At the bottom of an above-knee prosthetic socket, a 4.5 mm plastic frame has to be joined to a metal anchor that comes up through its floor. The anchor's neck is 44 mm across, and its flat top, the datum, has four M6 holes on a 14 mm radius at 45° to the leg's axes. The anchor's shoulder, 52 mm across and 18.1 mm below the datum, carries the frame's floor from below. The frame's inner floor lies 13.5 mm below the datum; its round inside widens from about 27 mm radius there, where the corner is rounded with 10 mm, to 37 at 4 mm below and 42 at 4 mm above. The soft inner socket rests on top of this part, at most 5 mm above the datum. It carries a 150 kg wearer (1,470 N) and a proof load of 4,130 N. Needed: 3,000 a year.

The frame's end is a bowl, and a flat washer in it would load the plastic on a narrow edge. I fill the bowl with a turned aluminium cone, 18.5 mm high, whose flank follows the frame with a 0.3 mm glue line and spreads the load over the whole end. Its lower edge is rounded with 10 mm, like the bowl.

From below it has a seat 44.2 mm wide and 13.5 mm deep, which centres it on the anchor's neck. Its 5 mm deck lies directly on the anchor, so the screws tighten metal on metal and the plastic can't creep away under them. The four 6.4 mm holes are countersunk to 13.6 mm, so the heads lie flush under the inner socket. 6061-T6 is enough, since the deck is supported by the anchor. The round shape suits the lathe; only the holes need a jig.

CAD program (CadQuery, mm):

```python
"""Socket plate. It fills the frame's end, which is formed over it, and clamps the frame's floor on the anchor's shoulder; its screws tighten metal to metal.
Heights are those of the whole leg: the anchor's flat top, the datum, lies at z = 580. The plate's own axis is x = y = 0."""

import math
import cadquery as cq

SOCKET_ROWS = [(562, -26, 30, 28, 2), (566, -32, 36, 34, 2), (572, -38, 42, 40, 2), (581, -44, 48, 46, 2), (594, -49, 53, 51, 2), (610, -53, 56, 54, 2), (632, -57, 59, 58, 2), (670, -61, 63, 61, 2),
               (734, -69, 69, 66, 2), (797, -73, 77, 72, 2), (845, -76, 81, 76, 2), (872, -79, 83, 78.5, 2), (888, -88, 85, 80.5, 2), (904, -102, 87, 82.5, 2), (930, -109, 97, 86, 2), (955, -111, 103, 88.5, 2), (985, -113, 105, 90.5, 2)]
SOCKET_WALL = 4.5
SOCKET_FLOOR = 585
SOCKET_END_R = 10
SOCKET_END, SOCKET_END_FILL = SOCKET_ROWS[0][0], 0.4  # the fill keeps the wall even where the end curves in
ANCHOR_Z = 554
ANCHOR_H = 26
ANCHOR_BOLT_R = 14
ANCHOR_NECK = 44
SOCKET_PLATE_BOND = 0.3
SEAT_D, SEAT_DEPTH, SEAT_SINK = ANCHOR_NECK + 0.2, ANCHOR_Z + ANCHOR_H - SOCKET_END - SOCKET_WALL, ANCHOR_NECK + 1.2
ANCHOR_BOLTS = [(ANCHOR_BOLT_R * math.cos(math.radians(a)), ANCHOR_BOLT_R * math.sin(math.radians(a))) for a in range(45, 360, 90)]
HOLE_D, HOLE_SINK = 6.4, 13.6


def polar(radius, angle, centre=(0, 0)):
    return centre[0] + radius * math.cos(math.radians(angle)), centre[1] + radius * math.sin(math.radians(angle))


def row_at(rows, at):
    """The row at that place, on curves that pass through the given rows and never overshoot them."""
    k = max(0, min(len(rows) - 2, sum(r[0] <= at for r in rows) - 1))
    rate = lambda i, c: (rows[i + 1][c] - rows[i][c]) / (rows[i + 1][0] - rows[i][0])

    def slope(i, c):
        p, q = rate(max(i - 1, 0), c), rate(min(i, len(rows) - 2), c)
        return 2 * p * q / (p + q) if p * q > 0 else 0

    h = rows[k + 1][0] - rows[k][0]
    t = (at - rows[k][0]) / h
    return [(1 + 2 * t) * (1 - t) ** 2 * rows[k][c] + t * (1 - t) ** 2 * h * slope(k, c) + t * t * (3 - 2 * t) * rows[k + 1][c] + t * t * (t - 1) * h * slope(k + 1, c) for c in range(1, len(rows[0]))]


def spot(rows, z, bearing, wall):
    """The point of a sculpted body at height z and that bearing from the front, a wall's thickness inside its skin."""
    def on_skin(z, bearing):
        rear, front, half, n = row_at(rows, z)
        c, s = polar(1, bearing)
        r = (abs(c) ** n + abs(s) ** n) ** (-1 / n)
        return cq.Vector((rear + front) / 2 + (front - rear) / 2 * r * c, half * r * s, z)

    along = (on_skin(z, bearing + 1) - on_skin(z, bearing - 1)).normalized()
    out = cq.Vector(along.y, -along.x, 0)
    low, high = max(z - 3, rows[0][0] - 1), min(z + 3, rows[-1][0] + 1)
    lean = (on_skin(high, bearing) - on_skin(low, bearing)).dot(out) / (high - low)
    return on_skin(z, bearing) - out * (wall * math.hypot(1, lean))


def frame_wall(z, more=0.0):
    """How far the frame's inside, and so much more, lies inside its skin."""
    return SOCKET_WALL + SOCKET_END_FILL * max(0, (SOCKET_FLOOR - z) / (SOCKET_FLOOR - SOCKET_END - SOCKET_WALL)) ** 2 + more


low = SOCKET_END + SOCKET_WALL
flank = [(spot(SOCKET_ROWS, z, 90, frame_wall(z, SOCKET_PLATE_BOND)).y, z) for z in (low, (low + SOCKET_FLOOR) / 2, SOCKET_FLOOR - 1)]

# the end's rounding touches the underside and the flank's arc
arc = cq.Edge.makeThreePointArc(*[cq.Vector(r, z, 0) for r, z in flank])
centre, radius = arc.arcCenter(), arc.radius()
round_z = low + SOCKET_END_R
round_r = centre.x + math.sqrt((radius - SOCKET_END_R) ** 2 - (round_z - centre.y) ** 2)
touch = math.degrees(math.atan2(round_z - centre.y, round_r - centre.x))

plate = (
    cq.Workplane("XZ")
    .moveTo(0, low)
    .lineTo(round_r, low)
    .threePointArc(polar(SOCKET_END_R, (touch - 90) / 2, (round_r, round_z)), polar(SOCKET_END_R, touch, (round_r, round_z)))
    .threePointArc(flank[1], flank[2])
    .lineTo(flank[2][0], SOCKET_FLOOR)
    .lineTo(0, SOCKET_FLOOR)
    .close()
    .revolve(360, (0, 0, 0), (0, 1, 0))
)

# the anchor's seat
seat = cq.Workplane("XY", origin=(0, 0, low)).circle(SEAT_D / 2).extrude(SEAT_DEPTH)
plate = plate.cut(seat).faces("<Z").edges(cq.selectors.RadiusNthSelector(0)).chamfer((SEAT_SINK - SEAT_D) / 2)

# the anchor's screws
plate = plate.faces(">Z").workplane(origin=(0, 0, SOCKET_FLOOR)).pushPoints(ANCHOR_BOLTS).cskHole(HOLE_D, HOLE_SINK, 90)

result = plate
```
